Under the flat steel plate of a small soil tool hangs the left end of a plough shaft, which is 12 mm thick and turns at 43 rpm. Take the shaft's axis, 46 mm below the plate, as datum. A flange bearing sits on the hanger's outer face with two M4 screws, 18.5 mm ahead of and behind the axis. A roller arm pivots on an M5 screw 31 mm behind the axis and 54 mm below the plate. Its spring peg, also M5, is 36.2 mm behind and 24.5 mm below. For the hanger's foot the plate has two 5.5 mm holes, 23 mm ahead of and behind the axis and 24 mm inward of the hanger's outer face. The bearing passes on up to 250 N from the discs. The soil surface is 66 mm below the plate, and the shaft must go in with its discs already on. One is needed a year.

The discs are wider than any bearing hole, so the shaft can't be threaded in from the side. The wall therefore has a 14 mm slot, open at its lower edge. The shaft rises into it with 1 mm to spare on each side, and the flange bearing is then screwed over it.

The part is an angle of 3 mm S235, laser-cut with all its holes and bent once. The wall stands in the plane of the 250 N load, where sheet is stiff. Two M5 screws, 46 mm apart, hold the foot: 250 N at 46 mm below the plate pulls one of them with about 250 N.

The wall is 61 mm deep. That leaves 7 mm of steel below the centre of the arm's pivot and still 5 mm of air above the soil. Zinc plating protects it from damp earth.

The part in build123d (millimetres):

```python
"""Left hanger, drawn upside down: z counts down from the plate's underside, x runs forward and y inward from the outer face.
The shaft's axis is at x = 33, z = 46."""

from math import cos, radians, sin
from build123d import *

SHEET, BEND_R = 3, 3
CLEAR = {2.5: 2.9, 3: 3.4, 4: 4.5, 5: 5.5, 6: 6.6}
TOOL_Z = 161
PLOUGH_X = 33
PLOUGH_Z = 112
PLOUGH_SHAFT_D = 12
HANGER_X, HANGER_Y, HANGER_FOOT, HANGER_DROP = (-12, 64), 190, 32, 61
FLANGE_BEARING_HOLES = 37
MOTOR_FOOT_SCREWS = 46
SOIL_ROLLER_Z = 104
SOIL_ROLLER_XS = (-22, -67)
HANGER_SCREWS, HANGER_SCREW_Y = (SOIL_ROLLER_XS[1], *[PLOUGH_X + s * MOTOR_FOOT_SCREWS / 2 for s in (-1, 1)]), 166
ARM = 24
ARM_DROOP = 10
SPRING_PEG = 30
BOTH = (-1, 1)


def angle(xs, foot, height, foot_holes, wall_holes, radius=BEND_R):
    """Sheet bent square along x: the foot runs to +y on z = 0, the wall rises at y = 0."""
    with BuildPart() as sheet:
        with BuildSketch(Plane.YZ.offset(xs[0])) as side:
            Polygon((0, 0), (foot, 0), (foot, SHEET), (SHEET, SHEET), (SHEET, height), (0, height), align=None)
            fillet(side.vertices().sort_by_distance((SHEET, SHEET))[0], radius)
            fillet(side.vertices().sort_by_distance((0, 0))[0], radius + SHEET)
        extrude(amount=xs[1] - xs[0])
        for face, holes in ((Plane.XY, foot_holes), (Plane.XZ, wall_holes)):
            for u, v, d in holes:
                with Locations(face), Locations((u, v)):
                    Cylinder(d / 2, 2 * SHEET, mode=Mode.SUBTRACT)
    return sheet.part


UNDER_TOOL = TOOL_Z - SHEET
ARM_X, ROLLER_DROP = SOIL_ROLLER_XS[0] + ARM, UNDER_TOOL - SOIL_ROLLER_Z
PEG = (ARM_X - SPRING_PEG * sin(radians(ARM_DROOP)), SOIL_ROLLER_Z + SPRING_PEG * cos(radians(ARM_DROOP)))
more = ()

shaft_at = UNDER_TOOL - PLOUGH_Z
wall = [*[(PLOUGH_X + s * FLANGE_BEARING_HOLES / 2, shaft_at, CLEAR[4]) for s in BOTH], (ARM_X, ROLLER_DROP, CLEAR[5]), (PEG[0], UNDER_TOOL - PEG[1], CLEAR[5]),
        *[(PLOUGH_X + x, shaft_at - rise, d) for x, rise, d in more]]
with BuildPart() as sheet:
    add(angle(HANGER_X, HANGER_FOOT, HANGER_DROP, [(x, HANGER_Y - HANGER_SCREW_Y, CLEAR[5]) for x in HANGER_SCREWS[1:]], wall))
    with BuildSketch(Plane.XZ):
        SlotCenterPoint((PLOUGH_X, HANGER_DROP), (PLOUGH_X, shaft_at), PLOUGH_SHAFT_D + 2)
    extrude(amount=-SHEET, mode=Mode.SUBTRACT)

result = sheet.part
```
